A drone's rotor needs its axle, 2,000 a year. It turns in two bearings and holds the rotor's cap, an adapter and a propeller.

On its axis, heights above ground:
- bearings with 6 mm bores at z = 24 to 29 and 44 to 49, a loose spacer between them;
- aluminium cap, 8.00 mm bore, z = 52 to 55.5;
- adapter bolted onto the cap, with a recess 11.1 mm wide and 2 mm deep underneath, then a 6.03 mm bore up to z = 70;
- propeller hub to z = 83, a 1.5 mm washer, then an M6 nut 7 mm high;
- below, a washer and M3 x 6 screw, with a rubber ring that needs 0.8 mm between washer and lower bearing.

Thrust pulls up with 46 N. Hard pitching adds about 1 N m of bending. Drive torque goes through cap and adapter, not through this piece.

Bearing fits and wear call for hard, ground seats, so I take 42CrMo4, turned with grinding stock, hardened, tempered and ground.

Bending is worst at the upper bearing, where the diameter is 6 mm: 1,000 N mm / 21.2 mm3 = 47 MPa, low for this steel.

From z = 49 it thickens to 8.03 mm. The step rests on the upper bearing's inner ring, and the seat presses into the cap with 0.03 mm. A collar, 11 mm wide and 2 mm high, lies on the cap and fills the adapter's recess, so the bolted adapter traps it and the press fit need not hold the nut's pull.

The lower end stops at z = 23.2, which gives the rubber ring its 0.8 mm, and is tapped M3 for 8 mm. The upper end is threaded M6 from z = 81, below the nut's seat, and reaches 92.5, 1 mm past the nut. Both ends are chamfered to enter bearings and nut.

The part in CadQuery (millimetres):

```python
"""Shaft."""

import cadquery as cq

STATOR_H = 18
STATOR_Z = 31
STATOR_TOP = STATOR_Z + STATOR_H
BELL_TOP = 55.5
SHAFT_D = 6
SHAFT_END = 23.2
SHAFT_TOP = 92.5
SEAT_D, SEAT_PRESS, COLLAR_D, COLLAR_H, END_THREAD = 8, 0.03, 11, 2, 8


r, seat = SHAFT_D / 2, (SEAT_D + SEAT_PRESS) / 2
shaft = (
    cq.Workplane("XZ")
    .polyline([
        (0, SHAFT_END),
        (r - 0.3, SHAFT_END),
        (r, SHAFT_END + 0.3),
        (r, STATOR_TOP),
        (seat - 0.3, STATOR_TOP),
        (seat, STATOR_TOP + 0.3),
        (seat, BELL_TOP),
        (COLLAR_D / 2, BELL_TOP),
        (COLLAR_D / 2, BELL_TOP + COLLAR_H),
        (r, BELL_TOP + COLLAR_H),
        (r, SHAFT_TOP - 0.6),
        (r - 0.6, SHAFT_TOP),
        (0, SHAFT_TOP),
    ])
    .close()
    .revolve(360, (0, 0, 0), (0, 1, 0))
)

end = cq.Workplane("XY", origin=(0, 0, SHAFT_END))
shaft = shaft.cut(end.circle(1.5).extrude(END_THREAD))
shaft = shaft.cut(end.circle(1.25).extrude(END_THREAD + 2))

result = shaft
```
